In a short circuit this piece jumps into a coil and drives a push rod against the breaker's trip lever. It must do so at about 100 A, or 1,300 ampere-turns, and return every time.

Take the fixed core's face as zero and measure away from it along the axis.

- It slides in a plastic sleeve. The bore is 5.0 mm at the core and narrows evenly to 4.66 mm at the end wall, 19.7 mm away.
- Its stroke is 4.5 mm, from that end wall to the core.
- The push rod is plastic, 2.2 mm in diameter. A collar 3.2 mm in diameter bears on the front of your piece, with 4 mm of plain rod behind it.
- A spring on the collar presses the rod back with 0.3 N at rest and 0.8 N at the core.
- The core has a 2.5 mm bore for the rod. A pocket in its face, 3.5 mm wide and 4 deep, takes the spring and the collar.

There is no lubricant. The yearly quantity is 600,000.

The piece is a plain cylinder of soft C10C steel, cold headed and zinc-plated. Soft steel takes up the flux and lets it go again, which a light return spring needs.

Length follows from the stroke: 19.7 - 4.5 = 15.2 mm. That uses all the room in the sleeve and keeps the cylinder well guided.

A diameter of 4.5 mm leaves 0.08 mm a side at the narrow end of the bore. Every movement towards the core adds clearance. A thicker plunger would pull harder but could stick where it rests.

The front has a blind seat, 2.4 mm wide and 4.3 deep, for the rod's tail. The rod is loose in it by 0.1 mm a side, because the spring already keeps the collar against the plunger. So no press fit or glue is needed, and the rod can find its own line through the core.

The seat is 0.3 mm deeper than the 4 mm tail is long. In a seat only 4 mm deep, a slightly long tail, or a rounded corner at the bottom, would hold the collar off the plunger.

The part in build123d (millimetres):

```python
"""Plunger. Z = 0 is its front, which rests 4.5 mm from the core's face; Z runs away from the core."""

from build123d import *

PLAY = 0.2
SLEEVE_L = 27.5
SLEEVE_END = 1
CORE_L = 6.8
PLUNGER_D = 4.5
PLUNGER_STROKE = 4.5
ROD_D = 2.2
ROD_GRIP = 4
ROD_SEAT_D = ROD_D + PLAY
ROD_SEAT_L = ROD_GRIP + 0.3  # the collar bears before the rod's tail can bottom
PLUNGER_AT = CORE_L + PLUNGER_STROKE
PLUNGER_L = SLEEVE_L - SLEEVE_END - PLUNGER_AT


with BuildPart() as plunger:
    Cylinder(PLUNGER_D / 2, PLUNGER_L, align=(Align.CENTER, Align.CENTER, Align.MIN))
    Cylinder(ROD_SEAT_D / 2, ROD_SEAT_L, align=(Align.CENTER, Align.CENTER, Align.MIN), mode=Mode.SUBTRACT)

result = plunger.part
```
